Twelve cases a year are needed for a control board on an open drone deck, in rain and vibration. The datum is the middle of the case's underside, with y along the board.

- **Board:** 76 × 140 × 1.6 mm, parts on top only. It has six M3 screws at x = ±30 and y = −44, 0 and 44.
- **Sockets:** twelve sealed sockets with M10 × 0.75 threads, six on each long side, 22 mm apart. Each reaches 9 mm inward from the outer face and has a 13 mm hexagon outside.
- **Deck:** four M4 screws from below at x = ±49, y = ±74.
- **Lid:** a flat plate on 2 mm foam, with four M3 screws at the same x and y. The foam seals when squeezed by 30%.

Neighbouring boxes leave 210 mm along y.

Twelve sealed sockets screw into threads in the walls, and that settles the process. Folded sheet is too thin to hold them, and a casting tool would not pay for twelve. I mill the case from a block of 6061-T6 and anodise it.

It measures 110 × 160 × 34 mm to the rim, and is 35.4 mm high over the lid's stops, so the block must be at least that thick. The long walls are 5 mm thick, which gives the 0.75 mm thread more than six turns. The end walls and the floor carry no sockets and are 3 mm. The socket line is 24 mm up, and the sockets' inner ends stop 8 mm short of the board's edge.

Six small bosses hold the board 8 mm above the underside. Corner blocks take the lid's M3 from above and the deck's M4 from below, with both threads blind so that no water gets through. On each corner a stop stands 1.4 mm above the rim. The lid comes down on the stops, which sets the foam's 30% squeeze whatever the torque on the screws.

The part in build123d (millimetres):

```python
"""Controller case."""

from collections import namedtuple
from build123d import *

CASE = (110, 160, 34)
CASE_WALL = (5, 3)
CASE_FLOOR = 3
CASE_BOSS = (14, 12)
CASE_SCREWS, CASE_TOOL_R = (98, 148), 5.5
PANEL_Y = (-55, -33, -11, 11, 33, 55)
PANEL_Z = 24
PANEL_THREAD = (10, 0.75)
HEADER_X = 30
BOARD_Z = 8
BOARD_BOSS_D = 7
LID_STOP = 1.4
LID_STOP_D = 6
X = Vector(1, 0, 0)
Z = Vector(0, 0, 1)
SIDES = (-1, 1)
LOW = (Align.CENTER, Align.CENTER, Align.MIN)
CUT = Mode.SUBTRACT


def along(at, way):
    return Plane(origin=at, z_dir=way).location


def rod(at, way, length, d, mode=Mode.ADD):
    """A boss or a bore."""
    with Locations(along(at, way)):
        Cylinder(d / 2, length, align=LOW, mode=mode)


def block(low, high, radius=0, axis=Axis.Z, mode=Mode.ADD):
    """A block between two corners, with its edges along one axis rounded."""
    with BuildPart() as piece:
        with Locations((Vector(low) + Vector(high)) / 2):
            Box(*(abs(size) for size in Vector(high) - Vector(low)))
        if radius:
            fillet(piece.edges().filter_by(axis), radius)
    add(piece.part, mode=mode)


def grid(width, length):
    return [Vector(i * width / 2, j * length / 2, 0) for i in SIDES for j in SIDES]


Thread = namedtuple("Thread", "at way depth d pitch male", defaults=(None, False))


def tap(threads):
    """Tapped holes, drawn at the thread's nominal diameter."""
    for thread in threads:
        rod(thread.at, thread.way, thread.depth, thread.d, Mode.ADD if thread.male else CUT)


def case_room():
    """The system controller's pocket, between its four corner bosses."""
    with BuildSketch() as room:
        Rectangle(CASE[0] - 2 * CASE_WALL[0], CASE[1] - 2 * CASE_WALL[1])
        with Locations(*grid(*CASE[:2])):
            RectangleRounded(2 * CASE_BOSS[0], 2 * CASE_BOSS[1], 2, mode=CUT)
        fillet([corner for corner in room.vertices() if abs(abs(corner.X) - CASE[0] / 2 + CASE_WALL[0]) < 0.01 or abs(abs(corner.Y) - CASE[1] / 2 + CASE_WALL[1]) < 0.01], CASE_TOOL_R)
    return room.sketch


BOARD_SCREWS = [Vector(side * HEADER_X, (a + b) / 2) for side in SIDES for a, b in zip(PANEL_Y[::2], PANEL_Y[1::2])]  # along y, one midway between each pair of sockets
CASE_TAPS = [Thread(at + Z * (CASE[2] + LID_STOP), -Z, 7, 3) for at in grid(*CASE_SCREWS)] + [Thread(at, Z, 9, 4) for at in grid(*CASE_SCREWS)] + [Thread(at + Z * BOARD_Z, -Z, 5.4, 3) for at in BOARD_SCREWS]
CASE_PANEL = [Thread(Vector(side * CASE[0] / 2, y, PANEL_Z), X * -side, CASE_WALL[0], *PANEL_THREAD) for side in SIDES for y in PANEL_Y]

with BuildPart() as case:
    block((-CASE[0] / 2, -CASE[1] / 2, 0), (CASE[0] / 2, CASE[1] / 2, CASE[2]), 6)
    with BuildSketch(Plane.XY.offset(CASE_FLOOR)):
        add(case_room())
    extrude(amount=CASE[2], mode=CUT)
    for at in BOARD_SCREWS:
        rod(at + Z * CASE_FLOOR, Z, BOARD_Z - CASE_FLOOR, BOARD_BOSS_D)
    for at in grid(*CASE_SCREWS):
        rod(at + Z * CASE[2], Z, LID_STOP, LID_STOP_D)
    tap(CASE_TAPS + CASE_PANEL)

result = case.part
```
